This container holds 500 mL of near-neutral household cleaner under a hand-pumped spray head. The user carries it by the neck and must see the level.

Heights are from the rim, on the neck's axis.

- Neck: 28-410, 27.1 to 27.6 mm over the thread, root 25.2 mm at most, six threads to the inch, finish 18 mm high, mouth 22 mm.
- A foam ring, 21 mm inside and 26 mm outside, seals on the rim under about 250 N.
- The closure's skirt is 31.4 mm across and reaches 17 mm down.
- The trigger swings to 21 mm in front of the axis at rim height, and to 28 mm at its tip, 22 mm below the rim; fingers need room there.
- A suction tube ends low at the front, 38 mm ahead of the axis.
- Room: 265 mm high to the rim, 115 × 70 mm in plan.
- Mass: 55 g at most.
- Quantity: 5 million a year.

The level must show and the skin must be light, so I use clear PET of an extrusion-blow grade, blown from a parison. Two halves part through the widest section; a plug forms the base and a pin sizes the mouth.

The body is an oval of 92 × 62 mm, and the bottle stands 230 mm high. It holds about 620 mL brimful, which leaves headspace over 500 mL. The wall is 0.8 mm at the neck and 0.7 mm in the body, for an estimated 46 g.

Thread and support ring are hollow, formed in the same skin. The rim turns inward to the 22 mm mouth, so the seal gets a 1.6 mm land although the wall is half that.

The neck narrows to a 35 mm grip, with two columns of four shallow dimples at the front. The shoulder is hollower at the front, where the fingers work. The base is raised 8 mm in the middle, so the bottle stands on its outer ring.

The part in FreeCAD (millimetres):

```python
"""Bottle. Its origin is on the neck's axis at the level it stands on, with z up and the rim at z = 230; the front faces -X."""

import FreeCAD as App
import Part
from FreeCAD import Vector
from math import cos, radians, sin, tan

WALL = 1.2
LEAD_IN = 0.3
HEEL = [(0, -36, 36, 55), (1, -39, 39, 57.5), (4, -42, 42, 59.5), (9, -43.5, 43.5, 60.5), (15, -44.5, 44.5, 61), (21, -45, 45, 61)]
PANEL = [HEEL[-1], (23, -46, 46, 62), (82, -46, 46, 62)]
GRIP_R, GRIP_Z, GRIP_TOP, GRIP_ROUND, HEEL_ROUND = 17.5, 192, 206, 3, 6
SHOULDER = [PANEL[-1], (92, -45.5, 45.5, 61.5), (112, -40, 40, 56.5), (142, -25.5, 30, 45.5), (162, -19, 23.5, 38.5),
            (172, -GRIP_R, 20.5, 36.5), (182, -GRIP_R, 18, 2 * GRIP_R), (GRIP_Z, -GRIP_R, GRIP_R, 2 * GRIP_R)]
PUSH_UP = [(-1, 56, 37), (3, 44, 29), (6.5, 27, 18), (8, 8, 5)]  # raised base: z, width, depth
RING_R, RING_Z, RING_T, RING_SLOPE = 15, 209, 2, 20  # support ring
DIMPLES, DIMPLE_Z, DIMPLE_PITCH = 4, 168, 6.5  # finger grip
DIMPLE_R, DIMPLE_DEPTH, DIMPLE_ANGLE = 4, 0.8, 38
NECK_WALL, THINNING = 0.8, 0.1  # one skin that thins as the bottle widens, where a preform would give a solid neck
NECK_E, NECK_T, NECK_I, NECK_H = 25.2, 27.5, 22, 18
PITCH, TURNS, THREAD_W, FLANK, RUN_OUT = 25.4 / 6, 2, 2.4, 30, 25
RIM_Z, THREAD_DROP = 230, 2.5
THREAD_Z = RIM_Z - THREAD_DROP - TURNS * PITCH


def taper(length, angle):
    return length * tan(radians(angle))


def lofted(sections, ruled=False):
    """A loft through level ellipses, each given as (centre x, z, x radius, y radius)."""
    wires = [Part.Wire(Part.Ellipse(Vector(x, 0, z), rx, ry).toShape()) for x, z, rx, ry in sections]
    return Part.makeLoft(wires, True, ruled, False, 8)


def thread(z, *profile):
    """A right-hand neck thread from height z up; the profile is (radius, rise), from the root over the crest."""
    (root, _), (crest, _) = profile[:2]
    full_x, full_y = crest * cos(radians(RUN_OUT)), crest * sin(radians(RUN_OUT))
    path = Part.makeHelix(PITCH, TURNS * PITCH, NECK_E / 2)
    path.translate(Vector(0, 0, z))
    points = [Vector(radius, 0, z + rise) for radius, rise in profile]
    helix = path.makePipeShell([Part.makePolygon(points + points[:1])], True, True)
    for height, side in ((z, 1), (z + TURNS * PITCH, -1)):  # both ends run out into the root
        bottom = height - PITCH / 2
        corners = [Vector(2 * root - full_x, -side * full_y, bottom),
                   Vector(2 * full_x - root, 2 * side * full_y, bottom),
                   Vector(root + 8 * (crest - root), 0, bottom)]
        helix = helix.cut(Part.Face(Part.makePolygon(corners + corners[:1])).extrude(Vector(0, 0, PITCH)))
    return helix


def faired(rows, count):
    """Rows at even steps, on smooth curves that pass through the given ones and never overshoot."""
    rates = [[(v - u) / (b[0] - a[0]) for u, v in zip(a, b)] for a, b in zip(rows, rows[1:])]
    slopes = [rates[0], *([2 * p * q / (p + q) if p * q > 0 else 0 for p, q in zip(a, b)] for a, b in zip(rates, rates[1:])), rates[-1]]
    for i in range(count):
        at = rows[0][0] + (rows[-1][0] - rows[0][0]) * i / (count - 1)
        k = sum(row[0] < at for row in rows[1:-1])
        span = rows[k + 1][0] - rows[k][0]
        t = (at - rows[k][0]) / span
        yield [a + (b - a) * t * t * (3 - 2 * t) + span * t * (1 - t) * (p * (1 - t) - q * t)
               for a, b, p, q in zip(rows[k], rows[k + 1], slopes[k], slopes[k + 1])]


def bottle_form(inset=0):
    """The solid that lies an inset inside the bottle's skin."""
    neck, crest, grip, ring = (radius - inset for radius in (NECK_E / 2, NECK_T / 2, GRIP_R, RING_R))

    def body(rows, ruled=False):
        sections = []
        for z, front, back, depth in rows:
            wall = max(inset - THINNING, inset * 2 * GRIP_R / depth)
            sections.append(((front + back) / 2, z + inset * max(0, 1 - z / HEEL_ROUND),
                             (back - front) / 2 - wall, depth / 2 - wall))
        return lofted(sections, ruled)

    form = body(HEEL).fuse(body(PANEL, ruled=True)).fuse(body(faired(SHOULDER, 23)))
    # grip, support ring and neck
    outline = [(0, GRIP_Z), (grip, GRIP_Z), (grip, GRIP_TOP - inset),
               (crest, GRIP_TOP + taper(grip - crest, RING_SLOPE) - inset),
               (crest, RING_Z - taper(ring - crest, RING_SLOPE) + inset),
               (ring, RING_Z + inset), (ring, RING_Z + RING_T - inset),
               (neck, RIM_Z - NECK_H - inset), (neck, RIM_Z - inset), (0, RIM_Z - inset), (0, GRIP_Z)]
    top = Part.Face(Part.makePolygon([Vector(x, 0, z) for x, z in outline]))
    top = top.revolve(Vector(0, 0, 0), Vector(0, 0, 1), 360)
    grip_centre = Vector(0, 0, GRIP_TOP - inset)
    grip_edge = min(top.Edges, key=lambda edge: edge.CenterOfMass.distanceToPoint(grip_centre))
    form = form.fuse(top.makeFillet(GRIP_ROUND - inset, [grip_edge]))
    form = form.cut(lofted([(0, z + inset, (width + inset) / 2, (depth + inset) / 2) for z, width, depth in PUSH_UP]))
    for angle in (DIMPLE_ANGLE, -DIMPLE_ANGLE):
        for k in range(DIMPLES):
            start = Vector(DIMPLE_DEPTH - GRIP_R - DIMPLE_R, -GRIP_R, DIMPLE_Z + k * DIMPLE_PITCH)
            dimple = Part.makeCylinder(DIMPLE_R + inset, 2 * GRIP_R, start, Vector(0, 1, 0))
            dimple.rotate(Vector(0, 0, 0), Vector(0, 0, 1), angle)
            form = form.cut(dimple)
    root, foot = neck - LEAD_IN, THREAD_W / 2 + taper(LEAD_IN - inset, FLANK)
    tip = foot - taper(crest - root, FLANK)
    return form.fuse(thread(THREAD_Z, (root, -foot), (crest, -tip), (crest, tip), (root, foot)))


bottle = bottle_form().cut(bottle_form(NECK_WALL))
bottle = bottle.cut(Part.makeCylinder(NECK_I / 2, WALL, Vector(0, 0, RIM_Z - WALL)))

result = bottle
Part.show(result)
```
